When a laboratory pump fills its four syringes, something must pull their thumb rests back with up to 40 N each, yet let the plungers be laid in from above. With y from the lead screw and z from the deck, the plunger axes lie at y ±24 and ±62 mm, z 30 to 37 mm; the pull arrives at three M3 posts at (−74.6, 29.8), (−9.7, 31.4) and (74.6, 29.8), and two 6 mm opening springs press at (±43, 31). The part travels along a 10 mm screw at (0, 11.5) and two 8 mm rods at (±63.5, 11.5), must pass over 21 mm stop collars on those rods, whose screw heads reach 11.6 mm from the rod's axis, and is wiped with 70 % ethanol; 400 are made a year.

All the interfaces lie in one plane, so a flat plate is enough. It is laser-cut from 2 mm stainless steel 304, which stands wiping with ethanol without a coating.

Four 90° notches, open at the top, let the plungers drop in while the plate's edges stay in front of the thumb rests. The notch roots have a 3 mm radius and lie at z 27.7 mm, so a stem of up to 4.4 mm fits even at the lowest axis.

Round the rods the openings are 24 mm across. The collars pass, with 0.4 mm to spare at their screw heads, and the plate can run on over them to empty a syringe. The screw gets a 13 mm slot, with 1.5 mm at each side.

These openings cost strength: between each outer notch and the rod opening below it, only 4.3 mm of plate remains. Whether that bears 40 N without bending is to be tested. Between each inner and outer notch the plate stays whole, which gives the springs a seat.

The part in OpenSCAD (millimetres):

```openscad
// Plunger retainer.

$fn = 96;

AXIS_Z = 11.5;
ROD_D = 8;
ROD_Y = 63.5;
COLLAR_ROOM = 24;
SCREW_D = 10;
GROOVE_YS = [-62, -24, 24, 62];
GROOVE_Z = 26.5;
RETAINER_W = 160;
RETAINER_R = 5;
KNOB_YS = [-65.5, 0, 65.5];
KNOB_Z = 34;
PLUNGER_PLATE_T = 2;
PLUNGER_PLATE_ZS = [8, 36];
NOTCH_R = 3;
LINK_L = 10;
LINK_ANGLES = [205, 195, -25];
CLEAR_3 = 3.4;  // clearance hole for M3
SIDES = [-1, 1];

// V notches with their roots rounded
module vees(angle, root, depth = 10) {
    half = depth * tan(angle / 2);
    root_z = root / sin(angle / 2);
    for (y = GROOVE_YS)
        translate([y, GROOVE_Z])
            hull() {
                translate([0, root_z]) circle(r = root);
                polygon([[0, root_z], [half, depth], [-half, depth]]);
            }
}

// upright slot, centred on the origin
module slot(length, width) {
    hull()
        for (s = SIDES)
            translate([0, s * length / 2]) circle(d = width);
}

module retainer_outline(bottom, top) {
    difference() {
        hull()
            for (s = SIDES) {
                translate([s * (RETAINER_W / 2 - RETAINER_R), bottom + RETAINER_R])
                    circle(r = RETAINER_R);
                translate([s * (RETAINER_W / 2 - 1), top - 1])
                    circle(r = 1);
            }
        vees(90, NOTCH_R);
        for (p = [[-ROD_Y, ROD_D + 3], [0, SCREW_D + 3], [ROD_Y, ROD_D + 3]])
            translate([p[0], 0]) slot(2 * (AXIS_Z + 1), p[1]);
    }
}

module retainer() {
    linear_extrude(height = PLUNGER_PLATE_T)
        difference() {
            retainer_outline(PLUNGER_PLATE_ZS[0], PLUNGER_PLATE_ZS[1]);
            // the collars pass, so that a syringe can be emptied
            for (s = SIDES)
                translate([s * ROD_Y, AXIS_Z]) circle(d = COLLAR_ROOM);
            // link posts
            for (i = [0 : len(KNOB_YS) - 1])
                translate([KNOB_YS[i], KNOB_Z])
                    rotate(LINK_ANGLES[i])
                        translate([LINK_L, 0]) circle(d = CLEAR_3);
        }
}

retainer();
```
